Three spur gears run in oil between a vehicle's wheel and its motor. This part houses them and carries the wheel's outer bearing. Datum: wheel axis at the frame's side; x to the motor, y up, z outward; mm.

- Gears, z 43 to 107: tips 248 at x 0, 196 at x 214, 92 at x 350.
- Wheel bearing: 260 outside, shoulder 240 at z 116, 202 kN.
- Idler pin: 40 at x 214; 18 kN rated, 36 peak at this end.
- Pinion bearing: 95 x 18 from z 116; its cap is 140 x 12, four M6 on 119.
- Seal carrier: eight M8 on 284.
- Cover: 572.4 x 319.4 x 25, middle x 143.5, from z 0; M12 at -126/±72, ±45/±144, 240/±141, 335/±141, 414/±141.
- Frame: M20 at ±116/±128, 195/-128; 20 mm dowels at 165/141, -78/-140.
- Tyre from z 167. Floor at y -275; keep 90 clear.
- Oil changed in place.
- 240 a year.

Everything inside can be reached from the two large faces, so the case is milled from a block of S355. At 240 a year this needs no pattern or core.

The case is 593 x 340 x 153.5. Its underside is 105 above the floor, and its outer face is 13 short of the tyre. The gear room follows the large gear at radius 130, 6 outside the teeth, and ends at z 110. That leaves 44 of steel for the bearing seats. The wheel bearing sits 38 deep: 202 kN / (260 x 38) = 20 MPa.

Beside the idler and pinion, two pockets go on to z 138. The rib between them, 112 wide, carries both bores. The M20 screws pass through solid steel, three of them in bosses of radius 28, clear of the oil, with their heads sunk 25.

A 10 wide rim surrounds the cover. Each end has two M16 x 1.5 plug holes for filling and level, and the underside has two drains of the same thread, at x 0 and x 300.

The drain at x 0 alone would not empty the case. The boss at 195/-128 stands up to y -100, and the floor behind it lies at y -122, so oil would stay there 22 deep: about 0.45 litre, with the wear dust in it. The drain at x 300 lets it out. Both are at z 98 and drilled 52 deep, to break into the room; the second needs one more oil plug for each case. Only the dip between the two lower bosses still keeps oil, 17 deep: about 0.06 litre.

Two M16 threads in the top take lifting eyes. The shank of a DIN 580 eye bolt is 27 long: in a thread 24 deep its collar would stand 3 off the case, and a slanting sling would bend the shank. So they are tapped 30 deep and drilled 36, which still leaves over 7 of steel above the gear room.

The model, in build123d:

```python
"""Gear case."""

from math import cos, radians, sin, tan
from typing import NamedTuple
from build123d import *

SCREWS = {4: (0.7, 3.3, 4.5, 8, 7, 3), 5: (0.8, 4.2, 5.5, 10, 8.5, 4), 6: (1, 5, 6.6, 11, 10, 5), 8: (1.25, 6.8, 9, 15, 13, 6),
          10: (1.5, 8.5, 11, 18, 16, 8), 12: (1.75, 10.2, 13.5, 20, 18, 10), 16: (2, 14, 17.5, 26, 24, 14), 20: (2.5, 17.5, 22, 33, 30, 17)}
DRILL_POINT = 0.5 / tan(radians(59))  # length of a 118 degree point for each mm of diameter


class Holes(NamedTuple):
    """Like holes in one face: drilled to core x deep, then tapped, reamed or milled into a slot to d x depth, with a counterbore (sink) and a lead-in."""
    face: Plane
    spots: list
    kind: str
    d: float
    depth: float
    core: float
    deep: float
    through: bool = False
    sink: tuple = (0, 0)
    lead: float = 0
    pitch: float = 0
    slot: tuple = (0, 0)  # overall length, direction


def drilled(face, spots, d, depth, through=True, sink=(0, 0), lead=0):
    return Holes(face, spots, "drill", d, depth, d, depth, through, sink, lead)


def cleared(face, spots, screw, depth, sunk=0):
    return drilled(face, spots, SCREWS[screw][2], depth, sink=(SCREWS[screw][3] if sunk else 0, sunk))


def tapped(face, spots, d, depth, through=0, fine=0, lead=0):
    pitch, core = (fine, d - fine) if fine else SCREWS[d][:2]
    return Holes(face, spots, "tap", d, depth, core, through or depth + round(3 * pitch), bool(through), (0, 0), lead, pitch)


def reamed(face, spots, d, depth, through=False, spare=1):
    return Holes(face, spots, "ream", d, depth, d - (0.5 if d > 13 else 0.3), depth if through else depth + spare, through, (0, 0), 0.5)


def top(z):
    return Plane.XY.offset(z)


def under(z):
    """A face that looks down; its spots keep their x and have their y reversed (see flipped)."""
    return Plane((0, 0, z), x_dir=(1, 0, 0), z_dir=(0, 0, -1))


def flipped(spots):
    return [(x, -y) for x, y in spots]


def polar(r, angle):
    return (r * cos(radians(angle)), r * sin(radians(angle)))


def circle_of(count, pcd, start=0, about=(0, 0)):
    return [(about[0] + x, about[1] + y) for x, y in (polar(pcd / 2, start + 360 * k / count) for k in range(count))]


def both(*spots):
    """Each spot and its mirror image across the x axis."""
    return [(x, side * y) for x, y in spots for side in (1, -1)]


def broken(outline):
    """An outline of (r, z) corners; a third number chamfers that corner by so much."""
    points = []
    for before, corner, after in zip([outline[-1], *outline], outline, [*outline[1:], outline[0]]):
        at = Vector(*corner[:2])
        ways = [(Vector(*other[:2]) - at).normalized() * corner[2] for other in (before, after)] if len(corner) > 2 else [Vector()]
        points += [((at + way).X, (at + way).Y) for way in ways]
    return points


def half_section(outline, rounds=()):
    """The sketch of a turned outline; rounds are (r, z, radius)."""
    with BuildSketch(Plane.XZ) as section:
        Polygon(*broken(outline), align=None)
        for r, z, radius in rounds:
            fillet(section.vertices().sort_by_distance((r, z))[0], radius)
    return section.sketch


def turned(outline, rounds=()):
    with BuildPart() as piece:
        revolve(half_section(outline, rounds), Axis.Z)
    return piece.part


def slot_cutter(h):
    """The room of one slot with its lead-in, and of the drilled hole that it is milled from."""
    length, direction = h.slot
    with BuildPart() as cutter:
        add(turned([(0, 0), (h.core / 2, 0), (h.core / 2, -h.deep), (0, -h.deep - (0 if h.through else h.core * DRILL_POINT))]))
        for wider, depth, taper in ((0, h.depth, 0), (2 * h.lead, h.lead, 45)):
            with BuildSketch():
                SlotOverall(length + wider, h.d + wider, rotation=direction)
            extrude(amount=-depth, taper=taper)
    return cutter.part


def sink_holes(*groups):
    """Cuts these Holes into the part that is being built."""
    for h in groups:
        mouth, floor = h.sink if h.sink[0] else (h.d, 0)
        wall = [(0, 0), (mouth / 2 + h.lead, 0), (mouth / 2, -h.lead), (mouth / 2, -floor), (h.d / 2, -floor)] if floor else [(0, 0), (h.d / 2 + h.lead, 0), (h.d / 2, -h.lead)]
        wall += [(h.d / 2, -h.depth), *([(h.core / 2, -h.depth), (h.core / 2, -h.deep)] if h.deep > h.depth or not h.through else [])]
        wall += [(0, -h.deep - (0 if h.through else h.core * DRILL_POINT))]
        cutter = slot_cutter(h) if h.kind == "slot" else turned(list(dict.fromkeys(wall)))
        with Locations(h.face), Locations(*h.spots):
            add(cutter, mode=Mode.SUBTRACT)


MODULE = 4
PINION_TEETH = 21
IDLER_TEETH = 47
GEAR_TEETH = 60
IDLER_X = MODULE * (GEAR_TEETH + IDLER_TEETH) / 2
MOTOR_X = IDLER_X + MODULE * (IDLER_TEETH + PINION_TEETH) / 2
CASE_T, CASE_H, CASE_SHORT, CASE_LONG, CASE_R = 154, 340, 153, 440, 12
CASE_RIM = 10
CASE_RIM_Z = 0.5
COVER_T = 25
COVER_R = 18
ROOM_Z, ROOM_R, ROOM_HALF, ROOM_END, ROOM_CORNER, BOLT_BOSS_R = 110, 130, 122, 408, 27, 28  # the gear room
SUMP_Z, SUMP_X, SUMP_Y = 138, 225, 56  # pockets on both sides of the rib that carries idler and pinion
OUTER_BEARING, OUTER_BEARING_Z = (170, 260, 57, 43, 57), 116  # 32034 X: bore, outside, width, cup width, cone width; it carries 202 kN
IDLER_BEARING = (40, 80, 23)  # NJ 2208
PINION_BEARING, PINION_BEARING_Z, PINION_FLOAT = (60, 95, 18), 116, 0.1  # NU 1012; its inner ring floats, as the reducer locates the shaft
OUTER_SHOULDER_D = 240
PINION_SHOULDER_D = 87
TIGHT = 0.045
PINION_CAP_D, PINION_CAP_T = 140, 12
CASE_BOLT_SPOTS = [*both((-116, 128), (116, 128)), (195, -128)]  # M20
COVER_SCREW_SPOTS = both((-126, 72), (-45, 144), (45, 144), (240, 141), (335, 141), (414, 141))  # M12
DOWEL_SPOTS = [(165, 141), (-78, -140)]
DOWEL_D = 20
PLUG_Z, PLUG_YS, EYE_XS = 102, (65, -88), (-90, 377)
SEAL_SCREW_SPOTS = circle_of(8, 284, 22.5)
PINION_CAP_SPOTS = circle_of(4, 119, 45)
CASE_BOLTS = cleared(top(CASE_T), CASE_BOLT_SPOTS, 20, CASE_T - COVER_T, 25)
CASE_OUTER_HOLES = [tapped(top(CASE_T), SEAL_SCREW_SPOTS, 8, 18),
                    tapped(top(CASE_T - PINION_CAP_T), [(MOTOR_X + x, y) for x, y in PINION_CAP_SPOTS], 6, 15)]
CASE_INNER_HOLES = [tapped(under(COVER_T), flipped(COVER_SCREW_SPOTS), 12, 22), reamed(under(COVER_T), flipped(DOWEL_SPOTS), DOWEL_D, 22)]
CASE_EYES = tapped(Plane((0, CASE_H / 2, PLUG_Z), x_dir=(1, 0, 0), z_dir=(0, 1, 0)), [(x, 0) for x in EYE_XS], 16, 30)  # for lifting eyes, whose shanks are 27 long
CASE_PLUGS = [tapped(Plane((x, 0, PLUG_Z), x_dir=(0, 1, 0), z_dir=(x, 0, 0)), [(y, 0) for y in PLUG_YS], 16, 20, through, 1.5)
              for x, through in ((CASE_LONG, 36), (-CASE_SHORT, 68))]  # oil is filled to the upper plugs, above all bearings' centres
CASE_DRAINS = tapped(Plane((0, -CASE_H / 2, PLUG_Z - 4), x_dir=(1, 0, 0), z_dir=(0, -1, 0)), [(0, 0), (300, 0)], 16, 20, 52, 1.5)  # one on each side of the lower bosses, which dam the oil


def case_outline(inset, radius):
    with BuildSketch() as outline:
        with Locations(((CASE_LONG - CASE_SHORT) / 2, 0)):
            RectangleRounded(CASE_LONG + CASE_SHORT - 2 * inset, CASE_H - 2 * inset, radius)
    return outline.sketch


def gear_room():
    """Round the output gear, then straight to the pinion, with bosses for the frame bolts."""
    with BuildSketch() as room:
        Circle(ROOM_R)
        with Locations((ROOM_END / 2, 0)):
            RectangleRounded(ROOM_END, 2 * ROOM_HALF, ROOM_CORNER)
        with Locations(*[spot for spot in CASE_BOLT_SPOTS if spot[0] > 0]):
            Circle(BOLT_BOSS_R, mode=Mode.SUBTRACT)
        offset(amount=-ROOM_CORNER + 1)
        offset(amount=ROOM_CORNER - 1)
    return room.sketch


def sump_pockets():
    with BuildSketch() as pockets:
        with Locations(*both(((SUMP_X + ROOM_END) / 2, (ROOM_HALF + SUMP_Y) / 2))):
            RectangleRounded(ROOM_END - SUMP_X, ROOM_HALF - SUMP_Y, ROOM_CORNER)
    return pockets.sketch


def bore(*steps):
    """The section of a stepped bore: (diameter, z from, z to, lead-in at z from) from the mouth inward."""
    wall = []
    for d, z0, z1, lead in steps:
        wall += [(d / 2 + lead, z0), (d / 2, z0 + (lead if z1 > z0 else -lead)), (d / 2, z1)]
    return [(0, steps[0][1]), *dict.fromkeys(wall), (0, steps[-1][2])]


CASE_BORES = [((0, 0), [(OUTER_BEARING[1] - TIGHT, CASE_T, OUTER_BEARING_Z, 1), (OUTER_SHOULDER_D, OUTER_BEARING_Z, ROOM_Z, 0)]),
              ((IDLER_X, 0), [(IDLER_BEARING[0], CASE_T, ROOM_Z, 1)]),
              ((MOTOR_X, 0), [(PINION_CAP_D + 1, CASE_T, CASE_T - PINION_CAP_T, 0), (PINION_BEARING[1], CASE_T - PINION_CAP_T, PINION_BEARING_Z - PINION_FLOAT, 1),
                              (PINION_SHOULDER_D, PINION_BEARING_Z - PINION_FLOAT, ROOM_Z, 0)])]


def sink_bores(bores):
    for spot, steps in bores:
        cutter = turned(bore(*steps))
        with Locations(spot):
            add(cutter, mode=Mode.SUBTRACT)


with BuildPart() as case:
    extrude(case_outline(0, CASE_R).moved(Pos(0, 0, CASE_RIM_Z)), CASE_T - CASE_RIM_Z)
    extrude(case_outline(CASE_RIM, COVER_R), COVER_T, mode=Mode.SUBTRACT)
    extrude(gear_room(), ROOM_Z, dir=(0, 0, 1), mode=Mode.SUBTRACT)
    extrude(sump_pockets(), SUMP_Z, mode=Mode.SUBTRACT)
    sink_bores(CASE_BORES)
    sink_holes(CASE_BOLTS, *CASE_OUTER_HOLES, *CASE_INNER_HOLES, CASE_EYES, *CASE_PLUGS, CASE_DRAINS)

result = case.part
```
